We monitor fuses by touching their metal lugs. Needed: the contact between a small circuit board and the side edge of one lug, 120,000 a year.

Zero is the board's face toward the lug, at the middle of the board's length.
- Board: 1.6 thick, 10.2 high. A slot 7.6 high and 1.7 long, 5.2 from zero, takes the contact for soldering.
- Lug: 2.5 thick, centred 32.25 from zero along the board. Its edge stands 10 mm off the face for the usual lug, 11 for the narrowest and 7.5 for the widest.
- The lug slides in along the board, from either side, each time a fuse is changed.

The current is at most 20 milliamps at up to 500 V, so the contact must stay clean and light: 1 to 2 N on the usual lug.

Lugs differ by 3.5 mm in where their edge stands, so the contact has to be soft and long. I use a strip of phosphor bronze, 6 x 0.38, which springs well and solders. Silver keeps the small current reliable.

The foot passes through the board's slot and turns along its face. From there a leg of 24.6 mm rises at 22.5 degrees to the lug's edge. The die bends it 5.5 degrees further than it sits, a little over 2 mm at the tip: about 1.4 N on the usual lug, and still pressure on the narrowest. The widest lug bends it to an estimated 480 MPa.

Beyond the contact point the strip falls back at 30 degrees for 12.5 mm. Lugs from either side thus meet a ramp and not an edge.

Bends have a radius of 1.2, three thicknesses, against cracking.

CAD program (build123d, mm):

```python
"""Sensing spring, drawn as it sits on the usual lug.

The origin is on the board's face, 4.5 mm along the board from the brief's zero; x runs on along the board, z from its face toward the lug's edge.
"""

from math import cos, radians, sin
from build123d import *

LUG_W = 20
PCB_T = 1.6
PICKUP_X = -20
FEELER_T = 0.38
FEELER_R = 1.2
FEELER_W = 6
FEELER_FOOT = 4.5
FEELER_RISE = 22.5
FEELER_LEAD_IN = 30
FEELER_LEG = (-LUG_W / 2 - PICKUP_X - FEELER_T - (2 * FEELER_R + FEELER_T) * (1 - cos(radians(FEELER_RISE)))) / sin(radians(FEELER_RISE))
FEELER_RUN = [(PCB_T, -90), (FEELER_FOOT - 1.9, FEELER_RISE), (FEELER_LEG, -FEELER_RISE - FEELER_LEAD_IN), (12.5, 0)]


def outline(*corners):
    """A face through corners; four numbers are an arc, through the first two to the last two."""
    edges, here = [], corners[0]
    for to in (*corners[1:], corners[0]):
        edges.append(Edge.make_line(here, to) if len(to) == 2 else Edge.make_three_point_arc(here, to[:2], to[2:]))
        here = to[-2:]
    face = Face(Wire(edges))
    return face if face.normal_at().Z > 0 else -face


def strip(run, t, r):
    """The edge view of bent strip: run lists (straight, bend after it), from the origin along x, with the metal on its left."""
    here, right, left = Location(), [(0, 0)], []
    at = lambda place, y: tuple((place * Pos(0, y)).position)[:2]
    for length, angle in run:
        left.append(at(here, t))
        here = here * Pos(length, 0)
        right.append(at(here, 0))
        if angle:
            centre = r + t if angle > 0 else -r
            middle, end = (here * Pos(0, centre) * Rot(Z=a) * Pos(0, -centre) for a in (angle / 2, angle))
            right.append(at(middle, 0) + at(end, 0))
            left.append(at(middle, t) + at(here, t))
            here = end
    return outline(*right, at(here, t), *reversed(left))


with BuildPart() as spring:  # presses on a lug's edge
    leg = Pos(FEELER_T, -PCB_T - FEELER_R) * Rot(Z=90)
    extrude(Plane.XZ * (leg * strip(FEELER_RUN, FEELER_T, FEELER_R)), FEELER_W / 2, both=True)

result = spring.part
```
